Spray tank for an orchard robot, 240 kg of liquid, vented, 2,000 a year. Our large moulds cannot hold inserts.

Zero is the rail tops, midway between the rails, over the middle axle; x runs back.
- Rails: y 183 to 243; M8 bolts from below at x ±200, y ±194.
- Hoop legs: x 0 and 653, y 185 to 235; their feet on the rails reach in to x 66 and 586, with bolt heads to z 26. Hoop bolts overhead: z 385.
- Mast posts: x −590, y ±134.
- Tyres (x 0, 465): rise to z 65 outside y 280. The front ones (x −465) stay below the rail tops.
- Pumps: x 505 to 615, to z 55; their cables, from x 590 back, to z 70.
- Power parts (fuses, contactor) and their cables under the nose: up to z 20 at x −440, z 70 at x −540.
- Axle carriers between the rails: x −75 to 54 and 390 to 519, to z −22.
- Filler: x −233, neck 185 across, 156 mouth, top at z 434.
- Level sensor on top: x −492, 16 hole, four M5 on a 38 circle.
- Outlet at the lowest point: x 125, z −95, 32 hole, M5 at ±15, ±24.
- Two cable boxes on the tail, 85 apart, each on two M5 138 apart.
- Hose clips and tie mounts: eight M5.

It must drain to the outlet and stand sun and chemicals.

A large closed vessel with an odd outline, at 2,000 a year, suits rotational moulding in HDPE: the tools are cheap, there are no seams, and the material stands the chemicals. Plain HDPE turns brittle in the sun, so the powder must be a UV-stabilised grade. The wall is 5 mm. Outer edges have R 22 and inner ones R 12, so that the melt covers them evenly.

The neighbours shape the outside. A waist at the middle lets the front hoop legs pass, the nose is notched for the mast, and the underside rises over the tyres and the pumps. What is left is filled with volume, up to 756 mm wide. Sunk panels stiffen the large flat faces. Between the rails the floor drops into a sump, with the outlet at its lowest point. Beside the sump lies about 0.4 m² of floor. If it were level, each millimetre left on it would be 0.4 L, and the tank would miss the need to drain. So it falls 1 in 50 to the middle and 1 in 100 back to the sump. This takes 3 L and leaves about 247 L for the 240; 2° both ways would take 8.5 L and leave next to nothing to spare. Only the sump's own floor and the 30 mm behind the sump don't fall to the outlet: a millimetre left there is 0.02 L.

The rails are level, so I ask the frame's designer for four tapered strips between them and the floor, 60 wide, from x 75 to 420 and from −75 to −420. They follow the floor, from 3.7 thick at the rear inner corner to 13.3 at the front outer one. They are aluminium, 1.9 kg together, so that the bolts stay tight. Each has a 9 hole with a level spot face, 24 across, for the insert: 5.6 above the rail behind, 9.6 in front. The bolts become M8x40 behind and M8x45 in front, in place of M8x35.

For the screws I mould 24 blind pockets, four of 22 mm and twenty of 10 mm. Threaded inserts are melted in afterwards, so no screw passes the wall. Only the mouth, the sensor hole and the outlet are cut through.

The part in build123d (millimetres):

```python
"""Tank. The origin lies on the ground, 420 below the rail tops."""

import functools
import math
from build123d import *

RAIL_TOP = 420
TOP_BOLT_Y = 194
TANK_BOLT_X = 200
TANK_WALL, TANK_EDGE_R, TANK_ROOT_R, TANK_HALF_W = 5, 22, 12, 378
LID_X, NECK_D, NECK_FOOT, NECK_TOP, MOUTH_D = -233, 185, 814, 854, 156
LID_D = 230
SENSOR_X, SENSOR_Z, SENSOR_HOLE = -492, 778, 16
OUTLET_X = 125
SUMP_Z = 325
FLOOR_X, FLOOR_IN, FLOOR_BACK = 425, 0.02, 0.01  # the floor's rear end, and its falls to the middle and back to the sump
OUTLET_HOLE = 32
TAIL_X, TAIL_Z, TAIL_LEAN, TAIL_RECESS = 722, 790, 11, 14
TAIL_HUB_DROP = (150, 235)  # down the tail from its top edge
DECK_Y, DECK_Z, DECK_SLOPE, RIB_Y, RIB_Z, RIB_SLOPE = 324, 740, 0.1, 290, 772, 0.09
CLIP_Y, DECK_CLIP_X, RIB_CLIP_X = 205, (460, 555), 200
TIE_MOUNT_AT = (-186, -45)
HUB_EAR = 69
COVE = 1.5
ADD = Mode.ADD
CUT = Mode.SUBTRACT
FRONT = Plane(origin=(0, 0, 0), x_dir=(1, 0, 0), z_dir=(0, -1, 0))  # sketches in x, z


def tan(degrees):
    return math.tan(math.radians(degrees))


def polar(radius, degrees):
    return radius * math.cos(math.radians(degrees)), radius * math.sin(math.radians(degrees))


def circle_of(diameter, count, first=0):
    return [polar(diameter / 2, first + 360 * k / count) for k in range(count)]


def outline(corners, plane=Plane.XY):
    """A sketch through corners (u, v) or (u, v, radius)."""
    with BuildSketch(plane) as sketch:
        Polygon(*[c[:2] for c in corners], align=None)
        for c in corners:
            if len(c) > 2 and c[2] > 0:
                fillet(sketch.vertices().sort_by_distance((c[0], c[1], 0))[0], c[2])
    return sketch.sketch


def beside(corners, gap, closed=False):
    """The line that runs at a gap to the left of the given one, with concentric radii."""
    out = []
    for k, c in enumerate(corners):
        here = Vector(*c[:2])
        before = (here - Vector(*corners[k - 1][:2])).normalized() if k or closed else None
        after = (Vector(*corners[(k + 1) % len(corners)][:2]) - here).normalized() if k < len(corners) - 1 or closed else before
        before = after if before is None else before
        point = here + Vector(0, 0, 1).cross(before + after) * (gap / (1 + before.dot(after)))
        radius = [max(c[2] - gap * math.copysign(1, before.cross(after).Z), 0.3)] if len(c) > 2 else []
        out.append((point.X, point.Y, *radius))
    return out


def drafted(corners, start, end, draft, plane=Plane.XY, mode=ADD):
    """An anticlockwise outline that draws in by the draft from start to end."""
    inner = beside(corners, abs(end - start) * tan(draft), closed=True)
    loft([outline(corners, plane.offset(start)), outline(inner, plane.offset(end))], ruled=True, mode=mode)


def rectangle(u0, u1, v0, v1, radius=0):
    (u0, u1), (v0, v1) = sorted((u0, u1)), sorted((v0, v1))
    return [(u, v, radius) if radius else (u, v) for u, v in ((u0, v0), (u1, v0), (u1, v1), (u0, v1))]


def lathe(profile, arc=360, about=0, mode=ADD):
    """Revolves (radius, z) corners about z; a part turn lies evenly about the given angle."""
    revolve(outline(profile, FRONT).rotate(Axis.Z, about - arc / 2 if arc < 360 else 0), Axis.Z, arc, mode=mode)


def turned(profile):
    with BuildPart() as piece:
        lathe(profile)
    return piece.part


def creases(piece, convex, where=lambda point: True):
    """The sharp outer or inner edges of a piece in the making, as far as their middles lie where asked."""
    solid = piece.solid()
    found, faces = [], [(face, set(face.edges())) for face in solid.faces()]
    for edge in solid.edges():
        point, pair = edge.position_at(0.5), [face for face, rim in faces if edge in rim]
        if where(point) and len(pair) == 2:
            a, b = (face.normal_at(point) for face in pair)
            if a.dot(b) < 0.999 and solid.is_inside(point + (a - b).normalized() * 0.5) != convex:
                found.append(edge)
    return found


def cove(piece, radius=COVE, where=lambda point: True):
    """Rounds inside corners."""
    fillet(creases(piece, False, where), radius)


TAIL = Plane(origin=(TAIL_X, 0, TAIL_Z), x_dir=(0, 1, 0), z_dir=(1, 0, -tan(TAIL_LEAN)))
SIDE, FLOOR = ((0, TANK_HALF_W, 690), (0, 1, -0.05)), ((FLOOR_X, 0, RAIL_TOP), (-FLOOR_BACK, FLOOR_IN, -1))  # tapered strips on the rails carry the floor
SHOULDER, BILGE = ((0, TANK_HALF_W, 690), (0, 0.93, 1)), ((0, TANK_HALF_W, 465), (0, 0.9, -1))
ROOF, DECK = ((0, RIB_Y, RIB_Z), (0, RIB_SLOPE, 1)), ((0, DECK_Y, DECK_Z), (0, DECK_SLOPE, 1))
SPINE = ((0, 142, 758), (0, 1, 0.6))
BOW, STERN = ((-531, TANK_HALF_W, 690), (-1, 0.48, -0.2)), ((566, TANK_HALF_W, 690), (1, 0.25, -0.06))
STERN_FACE = Plane(origin=STERN[0], x_dir=(-0.25, 1, 0), z_dir=STERN[1])


def facing_in(face):
    return face[0], tuple(-v for v in face[1])


TANK_BODY = [SIDE, FLOOR, SHOULDER, BILGE, ROOF, BOW, STERN]
TANK_DECKS = [[facing_in(DECK), facing_in(SPINE), ((-335, 0, 750), (1, 0, -0.6))],
              [facing_in(DECK), facing_in(SPINE), ((-148, 0, 750), (-1, 0, -0.6)), ((148, 0, 750), (1, 0, -0.6))],
              [facing_in(DECK), facing_in(SPINE), ((330, 0, 750), (-1, 0, -0.6))],
              [facing_in(DECK), ((-420, 0, 798), (0.5, 0, -1))]]
TANK_TAIL = [ROOF, SPINE, FLOOR, ((626, 172, 600), (0.66, 1, 0)), (tuple(TAIL.origin), tuple(TAIL.z_dir)), ((560, 0, 0), (-1, 0, 0))]
TANK_RELIEFS = [[((0, 172, 0), (0, -1, 0)), ((-100, TANK_HALF_W, 0), (-1, -0.16, 0)), ((100, TANK_HALF_W, 0), (1, -0.16, 0))],  # waist, for the hoops
                [((-540, 0, 0), (1, 0, 0)), ((-540, 172, 0), (0.45, 1, 0))],  # notch for the mast
                [((-565, 0, 503), (0.17, 0, 1)), ((-420, 0, RAIL_TOP), (1.1, 0, 1))],  # over the power parts
                [((665, 0, 505), (-0.12, 0, 1)), ((425, 0, RAIL_TOP), (-1.1, 0, 1))],  # over the pumps
                [((-375, TANK_HALF_W, 518), (0.14, -0.7, 1)), ((-375, TANK_HALF_W, 518), (1.15, -0.5, 1))],  # wheel arches
                [((390, TANK_HALF_W, 525), (-0.2, -0.7, 1)), ((390, TANK_HALF_W, 525), (-1.15, -0.5, 1))],
                [((s * 100, DECK_Y, 458), (s * 0.65, -0.7, 1)) for s in (-1, 1)]]  # over the middle tyres at the top of their travel
TANK_SUMP = [((0, 0, SUMP_Z), (0, 0, -1)), ((80, 0, SUMP_Z), (-1, 0, -0.15)), ((170, 0, SUMP_Z), (0.42, 0, -1)), ((0, 70, SUMP_Z), (0, 1, -0.3)), ((0, 0, RAIL_TOP + 20), (0, 0, 1)), ((420, 0, 0), (1, 0, 0))]


def bounded(faces, inset, y0=0):
    """The solid behind all the faces, each set in by inset."""
    solid = Solid.make_box(1800, 600, 800, Plane((-900, y0, 200)))
    for point, normal in faces:
        normal = Vector(normal).normalized()
        solid = solid.split(Plane(Vector(point) - normal * inset, z_dir=normal), Keep.BOTTOM)
    return solid


def dish(corners, plane, depth, inset, slope=45):
    """A sunk panel with sloping sides and a round foot, as the tool that cuts it."""
    inset *= 1.08  # the wall gathers along its edges
    with BuildPart() as tool:
        rim = beside(corners, -(depth + 8) * tan(slope) - inset * tan(45 - slope / 2), closed=True)
        drafted(beside(rim, -inset * tan(slope), closed=True), 8, -depth - inset, slope, plane)
        fillet(tool.faces().sort_by(Axis(plane.origin, plane.z_dir))[0].edges(), 10 + inset)
    return tool.part


@functools.cache
def tank_body(inset):
    """The tank as a full solid; with an inset, the room inside it."""
    with BuildPart() as half:
        add(bounded(TANK_BODY, inset))
        add([bounded(faces, -inset, -50) for faces in TANK_DECKS], mode=CUT)
        add(bounded(TANK_TAIL, inset))
        add([bounded(faces, -inset, -50) for faces in TANK_RELIEFS], mode=CUT)
        add(bounded(TANK_SUMP, inset))
        for convex, radius in ((False, TANK_ROOT_R + inset), (True, TANK_EDGE_R - inset)):
            fillet(creases(half, convex, lambda p: p.Y > 0.01), radius)
        for x0, x1 in ((-470, -165), (165, 522)):  # side panels, which fade out downward
            flank = Plane(origin=(0, TANK_HALF_W, 640), x_dir=(-1, 0, 0), z_dir=(0, 1, 0))
            add(dish(rectangle(-x0, -x1, -230, 0, 12), flank, 12, inset, 58), mode=CUT)
        bow = Plane(origin=BOW[0], x_dir=(-0.52, -1, 0), z_dir=(-1, 0.52, -0.2))  # the bow's panel runs out inward and downward
        add(dish([(44, -250, 8), (260, -250, 8), (260, 10, 8), (76, 10, 8), (44, -20, 8)], bow, 11, inset), mode=CUT)
        add(dish([(-150, -200, 8), (-38, -200, 8), (-38, -16, 8), (-70, 14, 8), (-150, 14, 8)], STERN_FACE, 7, inset), mode=CUT)
    with BuildPart() as tank:
        add([half.part, half.part.mirror(Plane.XZ)])
        add(dish(rectangle(-85, 85, -330, -104, 8), TAIL, TAIL_RECESS, inset, 30), mode=CUT)
        neck = [(0, 770), (LID_D / 2 + 40, 770), (LID_D / 2 + 1, NECK_FOOT, 12), (NECK_D / 2, NECK_FOOT + 1, 8), (NECK_D / 2, NECK_TOP, 10), (0, NECK_TOP)]
        add(turned([(0, 770), *beside(neck[1:], inset)]).moved(Pos(LID_X, 0, 0)))
        pad = [(44, 750), (39, SENSOR_Z, 8), (0, SENSOR_Z)]  # wide enough for the melt to pass round its pockets
        add(turned([(0, 750), *beside(pad, inset)]).moved(Pos(SENSOR_X, 0, 0)))
        cove(tank, 3 + inset, lambda p: abs(p.Y) > 0.01 and (p - Vector(SENSOR_X, 0, 765)).length < 52)
    return tank.part


def on_slope(x, y, y0, z0, slope):
    return Plane(origin=(x, y, z0 + (y0 - abs(y)) * slope), x_dir=(math.copysign(1, y), 0, 0), z_dir=(0, math.copysign(slope, y), 1))


CLIP_SEATS = [seat for s in (-1, 1) for seat in (*[on_slope(x, s * CLIP_Y, DECK_Y, DECK_Z, DECK_SLOPE) for x in DECK_CLIP_X], on_slope(RIB_CLIP_X, s * CLIP_Y, RIB_Y, RIB_Z, RIB_SLOPE))]
TIE_MOUNT_SEATS = [Plane((p.X, s * p.Y, p.Z), (-0.25, s, 0), (n.X, s * n.Y, n.Z)) for p, n in [(STERN_FACE.from_local_coords(TIE_MOUNT_AT), STERN_FACE.z_dir)] for s in (-1, 1)]
TAIL_HUBS = [Plane(TAIL.from_local_coords((0, -drop, -TAIL_RECESS)), TAIL.x_dir, TAIL.z_dir) for drop in TAIL_HUB_DROP]
TANK_BOLTS = [(a * TANK_BOLT_X, s * TOP_BOLT_Y) for s in (-1, 1) for a in (-1, 1)]
HUB_EARS = [(s * HUB_EAR, 0) for s in (-1, 1)]
POCKETS = {5: (10, 12), 8: (22, 18)}  # by thread: diameter and depth of the blind pockets for the inserts, so that no screw passes the wall
POCKET_EDGE = 3
SENSOR_SCREWS, OUTLET_SCREWS = circle_of(38, 4, 45), [(a * 15, s * 24) for s in (-1, 1) for a in (-1, 1)]
UNDER = (0, 0, -1)
TANK_PORTS = [(MOUTH_D, Plane((LID_X, 0, NECK_TOP))), (SENSOR_HOLE, Plane((SENSOR_X, 0, SENSOR_Z))), (OUTLET_HOLE, Plane((OUTLET_X, 0, SUMP_Z), z_dir=UNDER))]
# The floor's pockets stand upright, for the bolts; they start 0.5 below the sloping floor, so that they open all round
INSERT_SEATS = {8: [Plane((x, y, RAIL_TOP + FLOOR_IN * abs(y) + FLOOR_BACK * (FLOOR_X - x) - 0.5), z_dir=UNDER) for x, y in TANK_BOLTS],
                5: [*[Plane((OUTLET_X + x, y, SUMP_Z), z_dir=UNDER) for x, y in OUTLET_SCREWS], *[Plane((SENSOR_X + x, y, SENSOR_Z)) for x, y in SENSOR_SCREWS],
                    *[Plane(hub.from_local_coords(ear), z_dir=hub.z_dir) for hub in TAIL_HUBS for ear in HUB_EARS], *CLIP_SEATS, *TIE_MOUNT_SEATS]}


def insert_room(size):
    diameter, depth = POCKETS[size]
    return turned([(0, 0), (diameter / 2, 0), (diameter / 2, -depth, POCKET_EDGE), (0, -depth)])


def insert_boss(size):
    """The wall, as the melt closes it over a pocket's pin."""
    diameter, depth = POCKETS[size]
    side, end = diameter / 2 + TANK_WALL, -depth - TANK_WALL - 0.2
    return turned([(0, 0), (side + 1.4, 0), (side + 1.4, -TANK_WALL), (side + 0.4, -TANK_WALL - 1.2), (side - 0.1, end, POCKET_EDGE + TANK_WALL + 0.5), (0, end)])


def at_inserts(make):
    return [shape.moved(Location(seat)) for size, places in INSERT_SEATS.items() for shape in [make(size)] for seat in places]


def tank_moulding():
    with BuildPart() as room:
        add(tank_body(TANK_WALL))
        add(at_inserts(insert_boss), mode=CUT)
    with BuildPart() as tank:
        add(tank_body(0))
        add([room.part, *at_inserts(insert_room)], mode=CUT)
    return tank.part


with BuildPart() as tank:
    add(tank_moulding())
    add([Solid.make_cylinder(diameter / 2, 16, seat.offset(-8)) for diameter, seat in TANK_PORTS], mode=CUT)

result = tank.part
```
